A million small toy gearboxes a year need this intermediate gear. It turns freely on the 2 mm steel output shaft, and a parallel pin lies 10.02 mm away. From the gearbox's split plane, a driving pinion on that pin spans 1.75 to 3.95 mm; it has 10 teeth of module 0.5, 20°, shifted by +0.3. The gear that this one drives, on the same pin, spans 4.0 to 5.8 mm and has 30 teeth shifted by -0.3. A fixed thrust boss ends at 1.75 and a clutch hub begins at 6.1; when a child pulls on the shaft, the hub pushes this gear against the boss. The gear passes 9.4 mN·m at most, at about 1,000 rpm, greased.

The mates settle the teeth: at 10.02 mm and module 0.5, a pinion of 10 needs a wheel of 30, and a wheel of 30 needs a pinion of 10. Both are moulded as one piece in acetal, which runs on steel and on itself with a little grease.

The pinion is shifted by +0.3, as ten unshifted teeth would be badly undercut. The wheel's shift of -0.3 keeps the centre distance, and its roots are fully rounded.

The wheel is 1.8 mm wide and the whole gear 4.1 mm high. That fills the room between boss and hub with 0.25 mm to spare, and the flat ends pass a pull straight through without loading a tooth.

At the pinion, 9.4 mN·m over 2.5 mm is 3.8 N. On 1.8 mm of tooth, with a form factor of 0.25, that makes 17 MPa, easy for acetal. The bore is 2.06 mm: free to turn, yet close enough to keep the teeth in mesh.

The part in FreeCAD (millimetres):

```python
"""Step gear. Z = 0 is the wheel's end, which faces the thrust boss and stands 1.85 mm from the gearbox's split plane; Z runs toward the clutch hub."""

import math
import FreeCAD as App
import Part
from FreeCAD import Vector

RUNS = 2.06
MODULE, PINION, WHEEL, SHIFT, BACKLASH = 0.5, 10, 30, 0.3, 0.06
GEAR_W = 1.8
STEP_GEAR_H = 4.1


def tan(degrees):
    return math.tan(math.radians(degrees))


def turned(point, degrees):
    """A point of a plane, turned anticlockwise."""
    c, s = math.cos(math.radians(degrees)), math.sin(math.radians(degrees))
    u, v = point
    return Vector(c * u - s * v, s * u + c * v, 0)


def lines(*points):
    return [Part.LineSegment(a, b).toShape() for a, b in zip(points, points[1:])]


def arc(a, b, c):
    return Part.Arc(a, b, c).toShape()


def slab(face, z0, z1):
    """A face raised straight from z0 to z1."""
    return face.translated(Vector(0, 0, z0)).extrude(Vector(0, 0, z1 - z0))


def gear_face(teeth, shift):
    """An involute gear of 20 degrees with a tooth on +X; a wheel's roots are fully rounded."""
    pitch = MODULE * teeth / 2
    base, tip, root = pitch * math.cos(math.radians(20)), pitch + MODULE * (1 + shift), pitch - MODULE * (1.25 - shift)

    def involute(r):
        a = math.acos(min(base / r, 1))
        return math.tan(a) - a

    def half(r):
        return math.degrees((MODULE * (math.pi / 2 + 2 * shift * tan(20)) - BACKLASH) / (2 * pitch) + involute(pitch) - involute(r))

    low, step, edges = max(base, root), 360 / teeth, []

    def at(r, side, n):
        return turned((r, 0), n * step + side * half(r))

    for k in range(teeth):
        edges.append(arc(at(low, -1, k), at((low + tip) / 2, -1, k), at(tip, -1, k)))
        edges += lines(at(tip, -1, k), at(tip, 1, k))
        edges.append(arc(at(tip, 1, k), at((low + tip) / 2, 1, k), at(low, 1, k)))
        if teeth == WHEEL:
            edges.append(arc(at(low, 1, k), turned((root, 0), (k + 0.5) * step), at(low, -1, k + 1)))
        else:
            edges += lines(at(low, 1, k), at(root, 1, k), at(root, -1, k + 1), at(low, -1, k + 1))
    return Part.Face(Part.Wire(edges))


high = STEP_GEAR_H

gear = slab(gear_face(WHEEL, -SHIFT), 0, GEAR_W)
gear = gear.fuse(slab(gear_face(PINION, SHIFT), GEAR_W, high))
gear = gear.cut(Part.makeCylinder(RUNS / 2, 11, Vector(0, 0, -1)))

result = gear.removeSplitter()
Part.show(result)
```
